Air from an engine-driven fan has to reach a radiator without spilling past it; design the duct between them, 200 a year. Origin: the fan's axis, on the face of the bulkhead that the duct is bolted to; x runs toward the fan, y across, z up. The core is 700 x 700. The fan is 600 in diameter, and its blades sweep from x 56 to 120. It rocks with the engine on rubber mounts, while the radiator stands still. Six M8 screws hold the duct at y ±378, z -280, 0 and 280. Two charge-air pipes of 50 rise at x 40, y ±315 from below the duct's top. They are in place before the duct goes on along x. A finger guard is screwed to the fan side with four M6 at y ±338, z ±250.

The fan is round, the core square, and the two move against each other. I make a shallow box of 2 mm DC01, laser-cut and folded, 720 square and 90 deep, with a round hole of 620. The hole leaves 10 mm round the blades for the engine's rocking. At this depth the front plate stands at x 88 to 90, the middle of the blades' sweep.

The side walls end in flanges 32 wide with 9 mm holes for the M8 screws. Top and bottom walls are folded from the front plate and have no flange.

The charge pipes would stop the box from going on. Two slots 54 wide in the top wall, open toward the bulkhead, let it slide over them, with 2 mm beside each pipe. The front plate has four 8.7 mm holes for pressed-in M6 nuts, so the guard can be screwed on from the engine's side.

The model, in CadQuery:

```python
"""Fan shroud."""

import cadquery as cq

SKIN = 2
BEND_RADIUS = {0.8: 1, 1.5: 1.5, 2: 2, 3: 3, 4: 5, 5: 6, 6: 8, 8: 10, 10: 12}  # inside, by thickness
CLEAR = {4: 4.5, 5: 5.5, 6: 6.6, 8: 9, 10: 11, 12: 13.5, 16: 17.5}  # ISO 273, medium
CLINCH_HOLE = {5: 6.4, 6: 8.7}
FAN_D = 600
RADIATOR_LINE = 378
RADIATOR_ROWS = (-280, 0, 280)
COOLER_STUB = (42, 315)
CHARGE_BORE = 50
SHROUD, SHROUD_DEPTH, SHROUD_FLANGE, FAN_GAP = 720, 90, 32, 10
GUARD_LINE = 338
GUARD_PITCH = 500
SIDES = (-1, 1)


def bend_zone(t):
    return BEND_RADIUS[t] + t


RADIATOR_SCREWS = [(side * RADIATOR_LINE, z) for side in SIDES for z in RADIATOR_ROWS]

side = SHROUD / 2
radius, zone = BEND_RADIUS[SKIN], bend_zone(SKIN)
flat = side - zone  # half the width between the bends

# web, side walls and the flanges that screw to the radiator
walls = (
    cq.Workplane("XY")
    .moveTo(SHROUD_DEPTH, 0)
    .lineTo(SHROUD_DEPTH, flat)
    .tangentArcPoint((SHROUD_DEPTH - zone, side), relative=False)
    .lineTo(zone, side)
    .tangentArcPoint((SKIN, side + radius), relative=False)
    .lineTo(SKIN, side + SHROUD_FLANGE)
    .lineTo(0, side + SHROUD_FLANGE)
    .lineTo(0, side + radius)
    .tangentArcPoint((zone, side - SKIN), relative=False)
    .lineTo(SHROUD_DEPTH - zone, side - SKIN)
    .tangentArcPoint((SHROUD_DEPTH - SKIN, flat), relative=False)
    .lineTo(SHROUD_DEPTH - SKIN, 0)
    .close()
    .extrude(flat, both=True)
    .mirror("XZ", union=True)
)

# web, top and bottom
channel = (
    cq.Workplane("XZ")
    .moveTo(SHROUD_DEPTH, 0)
    .lineTo(SHROUD_DEPTH, flat)
    .tangentArcPoint((SHROUD_DEPTH - zone, side), relative=False)
    .lineTo(0, side)
    .lineTo(0, side - SKIN)
    .lineTo(SHROUD_DEPTH - zone, side - SKIN)
    .tangentArcPoint((SHROUD_DEPTH - SKIN, flat), relative=False)
    .lineTo(SHROUD_DEPTH - SKIN, 0)
    .close()
    .extrude(flat, both=True)
    .mirror("XY", union=True)
)

fan_opening = cq.Workplane("YZ").circle(FAN_D / 2 + FAN_GAP).extrude(SHROUD_DEPTH)

# for the charge cooler's stubs
stub_openings = (
    cq.Workplane("XY")
    .pushPoints([(0, way * COOLER_STUB[1]) for way in SIDES])
    .rect(2 * COOLER_STUB[0] + CHARGE_BORE, CHARGE_BORE + 4)
    .extrude(side)
    .edges("|Z")
    .fillet(CHARGE_BORE / 2)
)

radiator_holes = cq.Workplane("YZ").pushPoints(RADIATOR_SCREWS).circle(CLEAR[8] / 2).extrude(SKIN)

guard_holes = (
    cq.Workplane("YZ")
    .rarray(2 * GUARD_LINE, GUARD_PITCH, 2, 2)
    .circle(CLINCH_HOLE[6] / 2)
    .extrude(SHROUD_DEPTH)
)

result = (
    walls.union(channel)
    .cut(fan_opening)
    .cut(stub_openings)
    .cut(radiator_holes)
    .cut(guard_holes)
)
```
